An encoder board has to sit behind a motor's end shield with its optical sensor right over the track of a turning disc. This part carries the board. Heights are measured rearward from the shield's face.

- Shield: a turned register, 51.8 mm in diameter and 0.8 high, true to the shaft; two M3 threads at x +-31.5.
- Board: 55 mm round, 1.6 thick, front face at 9.5. It has three 2.4 mm holes at radius 24 (30, 150, 270 degrees) for 2.2 mm tapping screws, and two 2.0 mm holes at radius 24.5 (8 and 172 degrees) for location.
- Inside, a 36 mm disc turns at heights of 6 to 7.
- Under the disc, a bearing retainer lies at heights of 1 to 3. Its three lobes reach radius 25.7 at 90, 210 and 330 degrees, each with a screw head at radius 21, up to 5.4 high.
- The cover and its gasket leave 56 mm across, and out to x +-36.5 in a strip 26 wide.
- The shield reaches about 100 C. The board mustn't be set by hand. Yearly need: 50,000.

The sensor's place depends on two fits, one to the shield and one to the board, so I put both in a single moulding. PBT with 30% glass stays stiff on a shield at 100 C.

The body is a ring with a 1.75 mm wall and a bore of 51.9, which leaves 0.1 of play on the register. It is 9.5 high, and the board lies on its end. Two pegs enter the board's 2.0 holes: a round one of 1.95 mm at 8 degrees, and a slim one at 172 degrees, 1.95 in y but only 1 in x, with round ends. They are 2 mm long, through the board with 0.4 to spare, and chamfered at the tips.

Two round pegs in two round holes would be too tight. They stand 48.5 apart, and the fits would let that pitch differ by only 0.05. Warming by 80 C takes about 0.06 (PBT grows by some 30 millionths per degree, the board by 15), and the moulding's own spread comes on top. The slim peg can lie 0.156 off its hole's middle in x, and the round one 0.025, so the pitch may differ by 0.18. Less the 0.06 for heat, that leaves 0.12, a quarter of a percent, for the spread of moulding and board. In y the slim peg still keeps the board from turning.

Three bosses with 1.8 mm holes take the tapping screws. They reach inward to radius 21.2, clear of the disc's 18, and stand between the retainer's lobes. If the carrier is put on half a turn round, they land on the retainer's screw heads and it can't seat. Two ears, 2.5 thick, carry the M3 screws at x +-31.5 and end at 35.5, inside the cover. Ring and ears have 1 degree of draft, and the mould parts on the face that lies on the shield.

The model, in FreeCAD:

```python
"""Encoder carrier.

z = 0 is the shield's face, and the part runs rearward from it, toward -z.
COVER_Z (the shield's face) and ENCODER_BOARD_Z (the board's front) are measured from the motor's mounting face; only their difference counts here.
"""

import math
import FreeCAD as App
import Part
from FreeCAD import Vector

COVER_Z = -92
DRAFT = 1
LEAD_IN = 0.4
REGISTER_D = 51.8
BOARD_T = 1.6
CARRIER_D, CARRIER_BORE, CARRIER_EAR_R, CARRIER_EAR_T = 55, REGISTER_D + 0.1, 31.5, 2.5
ENCODER_BOARD_Z = -101.5
BOARD_PEG_R, BOARD_PEG_ANGLE, BOARD_PEG_HOLE, BOARD_PEG_PLAY = 24.5, 8, 2, 0.05  # they set the sensor over the track
SLIM_PEG_W = 1  # the second peg is slim in x, so that heat and the moulding's spread can't jam the board
BOARD_SCREW_R = 24
BOARD_SCREW_ANGLE = 30


def polar(r, angle):
    return r * math.cos(math.radians(angle)), r * math.sin(math.radians(angle))


CARRIER_SCREWS = [(CARRIER_EAR_R, 0), (-CARRIER_EAR_R, 0)]
BOARD_SCREWS = [polar(BOARD_SCREW_R, BOARD_SCREW_ANGLE + 120 * k) for k in range(3)]
BOARD_PEGS = [polar(BOARD_PEG_R, angle) for angle in (BOARD_PEG_ANGLE, 180 - BOARD_PEG_ANGLE)]


def at_height(spots, z):
    return [Vector(x, y, z) for x, y in spots]


def inset(depth):
    return depth * math.tan(math.radians(DRAFT))


def tapered_disc(r, depth):
    return Part.makeCone(r - inset(depth), r, depth, Vector(0, 0, -depth))


def rounded_rectangle(length, width, r, z):
    x, y = length / 2, width / 2
    m = r * (1 - math.sqrt(0.5))

    def line(x1, y1, x2, y2):
        return Part.LineSegment(Vector(x1, y1, z), Vector(x2, y2, z)).toShape()

    def arc(x1, y1, x2, y2, x3, y3):
        return Part.Arc(Vector(x1, y1, z), Vector(x2, y2, z), Vector(x3, y3, z)).toShape()

    return Part.Wire([
        line(-x + r, -y, x - r, -y),
        arc(x - r, -y, x - m, -y + m, x, -y + r),
        line(x, -y + r, x, y - r),
        arc(x, y - r, x - m, y - m, x - r, y),
        line(x - r, y, -x + r, y),
        arc(-x + r, y, -x + m, y - m, -x, y - r),
        line(-x, y - r, -x, -y + r),
        arc(-x, -y + r, -x + m, -y + m, -x + r, -y),
    ])


def upright_slot(centre, length, width):
    r = width / 2
    s = length / 2 - r
    a, b = centre + Vector(r, -s, 0), centre + Vector(r, s, 0)
    c, d = centre + Vector(-r, s, 0), centre + Vector(-r, -s, 0)
    return Part.Wire([
        Part.LineSegment(a, b).toShape(),
        Part.Arc(b, centre + Vector(0, s + r, 0), c).toShape(),
        Part.LineSegment(c, d).toShape(),
        Part.Arc(d, centre + Vector(0, -s - r, 0), a).toShape(),
    ])


height = COVER_Z - ENCODER_BOARD_Z

carrier = tapered_disc(CARRIER_D / 2 + 0.2, height)
ear_l, ear_w, ear_r = 2 * CARRIER_EAR_R + 8, 13, 3
ear_inset = inset(CARRIER_EAR_T)
ears = Part.makeLoft([
    rounded_rectangle(ear_l, ear_w, ear_r, 0),
    rounded_rectangle(ear_l - 2 * ear_inset, ear_w - 2 * ear_inset, ear_r - ear_inset, -CARRIER_EAR_T),
], True, True)
carrier = carrier.fuse(ears).removeSplitter()
carrier = carrier.cut([Part.makeCylinder(1.7, CARRIER_EAR_T, p) for p in at_height(CARRIER_SCREWS, -CARRIER_EAR_T)])
carrier = carrier.cut(tapered_disc(CARRIER_BORE / 2, height))

screw_spots = at_height(BOARD_SCREWS, -height)
peg_spots = at_height(BOARD_PEGS, -height)
bosses = [Part.makeCone(2.8, 2.65, height - 2, p) for p in screw_spots]
bosses += [Part.makeCone(2.2, 2.1, 2, p) for p in peg_spots]
carrier = carrier.multiFuse(bosses).removeSplitter()
carrier = carrier.cut([Part.makeCylinder(0.9, height - 2, p) for p in screw_spots])

peg_d = BOARD_PEG_HOLE - BOARD_PEG_PLAY
peg_l = BOARD_T + LEAD_IN
round_peg = Part.makeCylinder(peg_d / 2, peg_l, peg_spots[0], Vector(0, 0, -1))
slim_peg = Part.Face(upright_slot(peg_spots[1], peg_d, SLIM_PEG_W)).extrude(Vector(0, 0, -peg_l))
carrier = carrier.multiFuse([round_peg, slim_peg]).removeSplitter()
tip_edges = [e for e in carrier.Edges if abs(e.CenterOfMass.z + height + peg_l) < 0.001]
carrier = carrier.makeChamfer(LEAD_IN, tip_edges)

result = carrier
Part.show(result)
```
